Two slot photosensors report whether a slit valve is shut or open. A flag on a moving plate must reach them through the valve's side plate. "Out" is from the moving plate's edge, heights from its screws.

- Fixing: two M3 threads in that edge, 2.5 and 8.5 mm in front of the valve's axis.
- The side plate lies 0.5 to 17.5 out. Its inner 12 mm is a groove reaching 12 either side of the axis. Beyond that is a slot 4 mm wide, centred 3 mm behind the axis.
- Sensor forks: in line with the slot, 5 mm wide, 17.5 to 23.9 out.
- At the top of travel the fork spans from 2.5 below the screws to 6.5 above, closed at its top. At the bottom it spans from 3.5 below to 5.5 above, closed at its bottom.
- Under the flag, at the bottom of travel, the top face of the valve's cylinder lies 4.5 below the screws and reaches 0.5 out.
- Enter each fork by at least 4 mm and touch nothing.
- Travel 73 mm, 750,000 cycles; 300 a year.

A thin, opaque blade standing out from a screwed leg does the job, so I cut the flag from 1 mm 304 sheet and bend it once. The inner bend radius is 1 mm, one thickness.

The blade reaches 23.5 mm out, which puts 6 mm of it between the fork's arms. It has 1.5 mm each side in the plate's slot and 2 mm in the fork.

It is 7 mm high, from 2.5 mm below the screws to 4.5 above. The whole height enters both forks and stops 2 mm short of the upper one's closed end and 1 mm short of the lower one's.

The leg ends 11.5 mm in front of the axis, still inside the groove. Around the screws it is 1.5 mm deeper than the blade. Without that, only 0.8 mm of metal would remain below the 3.4 mm holes. The deeper part ends before the bend. It reaches 4 mm below the screws, which leaves 0.5 mm above the cylinder at the bottom of travel. Chamfers of 1 mm take the corners off the blade's tip.

The model, in CadQuery:

```python
"""Flag. x runs out from the moving plate's edge and y back from the valve's axis; z = 0 is the blade's mid-height, 1 mm above the screws."""

import cadquery as cq

CLEAR = {3: 3.4, 4: 4.5, 5: 5.5, 6: 6.6, 8: 9}
SENSOR_Y = 3
FLAG_Z, FLAG_T, FLAG_H, FLAG_REACH, FLAG_CHAMFER = 235.5, 1, 7, 23.5, 1
FLAG_BACK = -11.5
FLAG_TAB = (12, 1.5)
FLAG_SCREWS = (-2.5, -8.5)
SEAT_T = 7
SEAT_Z = 231
FLAG_HOLE_Z = SEAT_Z + SEAT_T / 2 - FLAG_Z

blade = SENSOR_Y + FLAG_T / 2
section = (
    cq.Workplane("XY")
    .moveTo(0, FLAG_BACK)
    .lineTo(FLAG_T, FLAG_BACK)
    .lineTo(FLAG_T, blade - 2 * FLAG_T)
    .tangentArcPoint((FLAG_T, FLAG_T))
    .lineTo(FLAG_REACH, blade - FLAG_T)
    .lineTo(FLAG_REACH, blade)
    .lineTo(2 * FLAG_T, blade)
    .tangentArcPoint((-2 * FLAG_T, -2 * FLAG_T))
    .close()
)
tab = cq.Workplane("XY", origin=(0, FLAG_BACK, -FLAG_H / 2 - FLAG_TAB[1])).box(
    FLAG_T, FLAG_TAB[0], FLAG_H / 2 + FLAG_TAB[1], centered=False
)
screws = (
    cq.Workplane("YZ")
    .pushPoints([(y, FLAG_HOLE_Z) for y in FLAG_SCREWS])
    .circle(CLEAR[3] / 2)
    .extrude(FLAG_T)
)

flag = (
    section.extrude(FLAG_H / 2, both=True)
    .union(tab)
    .edges(">X and |Y")
    .chamfer(FLAG_CHAMFER)
    .cut(screws)
)

result = flag
```
